On T-shaped curtain tracks a robot hangs by two small wheels that run on the track's flange, one each side of the web. This part carries the fixed wheel and houses the sliding one. Datum: the fixing hole in the robot's tab, on its outer face; x across the track, y up, z outward.

- One M2 screw comes through the tab. A shoulder lies at y −3.1, blended into the tab's face with a radius of 0.6, and a horn of the cover stands 4.2 to one side. The same part hangs on both sides of the robot.
- Beside the box the cover bulges to z 6.6 at most, and further down to 8.8.
- Wheel axis at y 17.5, z 11.5. The fixed wheel, 8.2 mm across, turns on a 1.6 mm stud held from x 4.6 outward. Flanges up to 5 thick and 9.5 from the middle pass under it.
- The sliding jaw's carriage, 22 × 7.9 × 5.6, travels 15.5 against a 4 mm spring, 38.9 long when shut. A lid closes the front.
- The hanger carries 25 N.
- 200,000 a year.

A housing with a welded lid suits ABS, moulded with the parting through the jaw. One slide forms the stud's hole.

The box is 56 × 14 × 9 mm with 1.7 mm walls, long enough for carriage, travel and spring. Two ribs on the end wall hold the spring's end in line. A gap in the top lets the sliding post travel.

The fixed post is 3.6 × 5 mm. Should the whole 25 N fall on its wheel, 9.1 mm from the post's middle, the stress is 25 × 9.1 / (5 × 3.6² / 6) = 21 MPa, about half of what ABS yields at. With the load shared it is half that, but constant, so creep is to be tested. Sharp inner corners on the post, under the arm and at the foot, would more than double the stress there. Radii of 1 mm under the arm and 0.5 mm at the foot, which still clears the flange, hold it to about 1.7 times: 36 MPa with the whole load on one wheel, below yield, and 18 MPa with the load shared, which the creep test has to cover. At the front and rear of the foot, where the 5 mm post stands on the 9 mm box, the corners are still sharp. Toward the tension side they more than double the 21 MPa, to over 42 MPa, which is about yield. Before the mould is made they need radii of 0.5 mm too.

A neck 7 mm long brings the box out past the cover's bulge. It is 7.2 mm wide, so it passes the horn on either side of the robot. It lies in line with the middle between the wheels, which lets one part serve right and left. Its lower face stands on the shoulder, so a single screw in a threaded insert is enough to stop it turning. A small lug underneath gives the finger a hold against the thumb.

The part in CadQuery (millimetres):

```python
"""T hanger box. The origin is the middle of the box's lower edge, on its back; the axes are the brief's, and the brief's datum lies at x 5.6, y 6, z -7."""

import math
import cadquery as cq

DRAFT = 0.6
PLAY = 0.2  # a side, between mouldings that slide or pass
BOTH = (1, -1)
RIB_T = 1.1
LUG_H = 8
LUG_EDGE = 3
LUG_ROOT = 0.6
INSERT_D = 3
INSERT_L = 3
NECK_W, NECK_L = 7.2, 7
T_L, T_H, T_CORNER, T_LID_H = 56, 14, 1.5, 10.5
T_D, T_WALL, T_LID_T, T_LEDGE = 9, 1.7, 1.3, 0.4
T_LUG_W, T_LUG_H = 15, 4.8
T_LUG_T, T_INSERT_Y = 2, 6  # tracks over 19 wide push the fixed jaw aside; over 22, the hanger on the robot's right takes a second hole in its tab, 7.5 further from the horn
T_POST_W, T_POST_D, T_POST_X, T_GAP_X, T_ARM_H, T_AXLE_Y = 3.6, 5, 9.6, 5.6, 4.4, 23.5
T_WHEEL_T = 2.2
T_WHEEL_GAP = 4.6
T_ARM_X = T_WHEEL_GAP / 2 + T_WHEEL_T + 0.1
T_ARM_R, T_FOOT_R = 1, 0.5  # the post's inner corners, which are in tension; a flange passes close to the foot's
T_SLOT_Y = 6
T_TRAVEL = 15.5
T_SPRING_Z = 4.1
T_SPRING_D = 4
T_SEAT_L, T_SEAT_T = 2.8, 0.9  # two ribs on the end wall hold the spring's end in line with the jaw's channel
T_JAW_X = T_GAP_X - T_POST_X - T_POST_W  # outer face of the sliding post
T_SPRING_X = T_WALL - T_L / 2 + 0.1
STUD_D = 1.6
STUD_L = 6.5


def spread(length):
    """How much a drafted feature widens over that length."""
    return 2 * length * math.tan(math.radians(DRAFT))


def rib(tip, way, size, length):
    """A drafted rib or pocket: size (x, y) at its tip, and wider up (way 1) or down (way -1) along z."""
    x, y, z = tip
    width, height = (side + spread(length) for side in size)
    return cq.Workplane("XY", origin=(x, y, z + way * length)).rect(width, height).extrude(-way * length, taper=DRAFT)


def lap_bevel(x, face, foot, width):
    """Takes off the lower edge of a lug, which would meet the blend at the tab's root. In a hanger's axes: y up, z away from the tab."""
    return (
        cq.Workplane("YZ", origin=(x - width / 2, 0, 0))
        .polyline([(foot - 0.1, face - 0.1), (foot + LUG_ROOT + 0.1, face - 0.1), (foot - 0.1, face + LUG_ROOT + 0.1)])
        .close()
        .extrude(width)
    )


def fixed_jaw():
    """Post and arm of the T hanger's fixed jaw."""
    foot, top = T_LID_H, T_AXLE_Y + T_ARM_H / 2
    # the fixed post's foot runs out into the box; its toe lies just under the box's drafted top
    toe, level = T_GAP_X + T_POST_X - 2 * T_FOOT_R, T_H - 0.03
    inner, outer, arm = T_GAP_X + T_POST_X, T_GAP_X + T_POST_X + T_POST_W, T_GAP_X + T_ARM_X
    jaw = (
        cq.Workplane("XY", origin=(0, 0, (T_D - T_POST_D) / 2))
        .polyline([(toe, foot), (outer, foot), (outer, top), (arm, top), (arm, top - T_ARM_H), (inner, top - T_ARM_H), (inner, level), (toe, level)])
        .close()
        .extrude(T_POST_D)
    )
    # the outer corner, under the arm, and at the fixed post's foot
    for x, y, radius in ((outer, top, 0.8), (inner, top - T_ARM_H, T_ARM_R), (inner, level, T_FOOT_R)):
        jaw = jaw.edges("|Z").edges(cq.selectors.NearestToPointSelector((x, y, T_D / 2))).fillet(radius)
    return jaw


def stud_hole():
    return cq.Workplane("YZ", origin=(T_GAP_X + T_ARM_X - 1, T_AXLE_Y, T_D / 2)).circle(STUD_D / 2 - 0.01).extrude(STUD_L)


def t_lid(play):
    gap_from, gap_to = T_JAW_X - T_TRAVEL, T_JAW_X + T_POST_W
    edge = T_WALL - T_LEDGE - play
    lid = cq.Workplane("XY", origin=(0, edge, T_D - T_LID_T)).box(
        T_L - 2 * edge, T_LID_H - T_WALL + T_LEDGE + 2 * play, T_LID_T, centered=(True, False, False)
    )
    tongue = cq.Workplane("XY", origin=((gap_from + gap_to) / 2, T_LID_H, T_D - T_LID_T)).box(
        gap_to - gap_from + 2 * play - 0.1, T_H - T_LID_H + play, T_LID_T, centered=(True, False, False)
    )
    return lid.union(tongue)


def t_box_pockets():
    floor, top = T_WALL, T_LID_H - T_LEDGE
    return rib((0, (floor + top) / 2 + 0.05, floor), 1, (T_L - 2 * T_WALL - 0.2, top - floor - 0.1), T_D).union(
        rib((T_JAW_X + (T_POST_W - T_TRAVEL) / 2, T_H - 2, floor), 1, (T_TRAVEL + T_POST_W, 6), T_D)
    )


def hanger_neck(x, y):
    """Stands out behind a track hanger, with its insert at x, y."""
    end = cq.Workplane("XY", origin=(x, y, -NECK_L))
    return (
        rib((x, y - LUG_EDGE + LUG_H / 2, -NECK_L), 1, (NECK_W, LUG_H), NECK_L + 0.5)
        .cut(lap_bevel(x, -NECK_L, y - LUG_EDGE, 2 * NECK_W))
        .cut(end.circle(INSERT_D / 2).extrude(INSERT_L + 1))
        .cut(end.circle((INSERT_D - 0.5 + spread(NECK_L)) / 2).extrude(NECK_L, taper=DRAFT))
    )


box = (
    cq.Workplane("XY", origin=(0, T_H / 2, T_D / 2))
    .sketch()
    .rect(T_L, T_H)
    .vertices()
    .fillet(T_CORNER)
    .finalize()
    .extrude(T_D / 2, taper=DRAFT)
    .mirror("XY", (0, 0, T_D / 2), union=True)
)
box = box.union(hanger_neck(T_GAP_X, T_INSERT_Y))
grip = cq.Workplane("XY", origin=(0, -T_LUG_H, T_D / 2 - T_LUG_T)).box(
    T_LUG_W, T_LUG_H + T_WALL / 2, T_LUG_T, centered=(True, False, False)
)
box = box.union(grip)  # finger grip
box = box.union(fixed_jaw())
box = box.cut(t_box_pockets())
seat_top = T_SPRING_Z + T_SPRING_D / 2
for s in BOTH:
    seat_y = T_SLOT_Y + s * (T_SPRING_D / 2 + PLAY + T_SEAT_T / 2)
    box = box.union(
        rib((T_SPRING_X + (T_SEAT_L - T_WALL / 2) / 2, seat_y, seat_top), -1, (T_SEAT_L + T_WALL / 2, T_SEAT_T), seat_top - T_WALL / 2)
    )
box = box.cut(t_lid(0.15))
box = box.cut(stud_hole())
box = box.cut(rib((T_L / 4 - T_WALL, (T_H + T_LID_H) / 2 - 0.2, T_D / 2 - 0.3), -1, (T_L / 2, RIB_T), T_D))  # cores the top bar from behind

result = box
```
